Two of a drone's four rotors turn anticlockwise seen from above, each with a pair of folding blades; this is one blade, wanted 1,600 times a year. It swings on a post parallel to the shaft and 24 mm from it, through a bronze bush 8 mm outside and 5 mm long, in a gap of 5.6 mm between washers, the lower of which rests on a wave spring and gives way to a thicker eye. The next rotor's axis is 601 mm away, so the tip must stay well inside 300 mm radius. In hover a blade lifts about 13 N at 3,500 rev/min; at full throttle, 5,000 rev/min, it lifts up to 30 N. It flies in rain and dust and is replaced by dealers as a spare.

Lift at low power asks for a long, twisted, thin blade, and the number asks for a mould. I choose PA6-GF30. The tip is at 266 mm radius, which leaves 69 mm between neighbouring discs.

For 254 mm of pitch the angle falls from 19° at 120 mm radius to about 9° at the tip. The chord is widest, 57 mm, near 85 mm radius. Thickness falls from 5.4 mm at the neck to 1.2 mm. Both edges are 0.9 mm blunt so that the melt fills them.

Beyond its eye the blade weighs about 25 g, with its centre near 121 mm. At 5,000 rev/min it pulls 0.025 × 524² × 0.121 = 830 N. The eye, 19 mm across and 5.6 mm thick with an 8 mm bore, has 62 mm² to carry that: 13 MPa. The blade's mass lies slightly above the pivot, so this pull offsets part of the lift's bending at the neck.

The neck, at 34 mm radius, works harder than the eye. At full throttle the lift, centred near 180 mm, bends it by 30 × 0.146 = 4.4 N m, and the pull, about 2.7 mm up, takes off 2.2 N m. The other 2.2 N m on a section modulus of about 43 mm³ make 51 MPa, and the pull itself adds 12 MPa: 63 MPa in all, where moist PA6-GF30 breaks at about 100 MPa. That is a margin of 1.6 against a single pull only. In hover the same sum gives 24 MPa, so each burst of throttle swings the neck between the two, and under millions of such swings this nylon breaks at less than half of its 100 MPa. Its life is therefore not yet shown: before any blade is sold, moist ones from the first mould must run on a guarded stand, between hover and full throttle, for as many bursts as a blade will see in service. If a neck cracks, it must be made wider, which only takes steel out of the mould.

Without a mark, nothing would tell this blade from its mirror twin for the clockwise rotors, which fits the same post and would push down instead of up. So the letters CCW, 5 mm high and raised by 0.2 mm, stand on the blade's upper face near 85 mm radius. Their walls run along the mould's draw, so that they come out of it freely. The twin's designer is asked for the letters CW in the same size and place, and not for a mirror image of these.

CAD program (CadQuery, mm):

```python
"""Blade CCW. Origin on the post's axis, at half the eye's thickness; the shaft's axis is at x = -24, and z points up."""

import math
import cadquery as cq

PIVOT_R = 24
POST_D = 6
ROOT_T = 5.6
ROOT_R = 9.5
BLADE_LAND = 0.9  # blunt edges that the melt can fill
BLADE = [(29, 15, 7.5, 0.1, 2, 5.4), (38, 21, 10, 1, 7, 5.4), (52, 36, 13, 5.8, 24, 4.7), (68, 54, 17, 9.8, 28, 3.5), (85, 57, 18, 11, 26, 3.3), (120, 49, 17, 10, 19, 3), (160, 40, 14.5, 8.5, 14.5, 2.6),
         (200, 31, 11, 6, 11.5, 2.1), (232, 24, 7, 3, 10, 1.7), (252, 16, 0.5, 2, 9, 1.4), (266, 7, -8, 2, 9, 1.2)]  # radius, chord, leading edge y and z, pitch angle, thickness
LETTER_C = [(0.9, 0), (3.4, 0), (3.4, 0.8), (1.2, 0.8), (0.8, 1.2), (0.8, 3.8), (1.2, 4.2), (3.4, 4.2), (3.4, 5), (0.9, 5), (0, 4.1), (0, 0.9)]
LETTER_W = [(0, 5), (1.1, 0), (1.9, 0), (2.8, 3), (3.7, 0), (4.5, 0), (5.6, 5), (4.7, 5), (4, 1.8), (3, 5), (2.6, 5), (1.6, 1.8), (0.9, 5)]
MARK = [(53.6, LETTER_C), (58.2, LETTER_C), (62.8, LETTER_W)]  # x where each letter starts; tells the blade from its mirror twin
MARK_Y, MARK_RISE = -10, 0.2  # the letters' foot, and their height along the mould's draw


def blade_row(radius):
    """The table's row at any radius, on a smooth curve that never overshoots."""
    k = min(max(sum(row[0] <= radius for row in BLADE) - 1, 0), len(BLADE) - 2)
    rates = [[(v - u) / (b[0] - a[0]) for u, v in zip(a, b)] for a, b in zip(BLADE, BLADE[1:])]
    slopes = [rates[0], *([2 * p * q / (p + q) if p * q > 0 else 0 for p, q in zip(a, b)] for a, b in zip(rates, rates[1:])), rates[-1]]
    h = BLADE[k + 1][0] - BLADE[k][0]
    t = (radius - BLADE[k][0]) / h
    return [(1 + 2 * t) * (1 - t) ** 2 * a + t * (1 - t) ** 2 * h * p + t * t * (3 - 2 * t) * b + t * t * (t - 1) * h * q for a, b, p, q in zip(BLADE[k], BLADE[k + 1], slopes[k], slopes[k + 1])]


def airfoil(radius, side):
    """Points from leading to trailing edge: side 1 the upper face, -1 the lower, 0 the camber line."""
    _, chord, lead_y, lead_z, pitch, thick = blade_row(radius)
    run, drop = chord * math.cos(math.radians(pitch)), chord * math.sin(math.radians(pitch))
    swell = ((0, 0), (0.06, 0.55), (0.16, 0.88), (0.32, 1), (0.55, 0.82), (0.78, 0.45), (1, 0))
    return [cq.Vector(radius - PIVOT_R, lead_y - run * u, lead_z - drop * u + 0.3 * drop * u * (1 - u) + side * (BLADE_LAND + (thick - BLADE_LAND) * full) / 2) for u, full in swell]


def blade_stations(count=35):
    return [BLADE[0][0] + (BLADE[-1][0] - BLADE[0][0]) * k / (count - 1) for k in range(count)]


sections = []
for radius in blade_stations():
    upper, lower = airfoil(radius, 1), airfoil(radius, -1)
    knots = list(range(len(upper)))
    sections.append(cq.Wire.assembleEdges([
        cq.Edge.makeSpline(upper, parameters=knots),
        cq.Edge.makeLine(upper[-1], lower[-1]),
        cq.Edge.makeSpline(lower[::-1], parameters=knots),
        cq.Edge.makeLine(lower[0], upper[0]),
    ]))

foil = cq.Workplane(obj=cq.Solid.makeLoft(sections))
root = cq.Workplane("XY").cylinder(ROOT_T, ROOT_R).edges("%CIRCLE").chamfer(0.5)
post_hole = cq.Workplane("XY").circle((POST_D + 2) / 2).extrude(ROOT_T, both=True)
blade = foil.union(root).cut(post_hole)

raised = foil.translate((0, 0, MARK_RISE))  # the letters' tops follow the upper face
for x, letter in MARK:
    blade = blade.union(
        cq.Workplane("XY", origin=(x, MARK_Y, -20)).polyline(letter).close().extrude(40).intersect(raised)
    )

result = blade
```
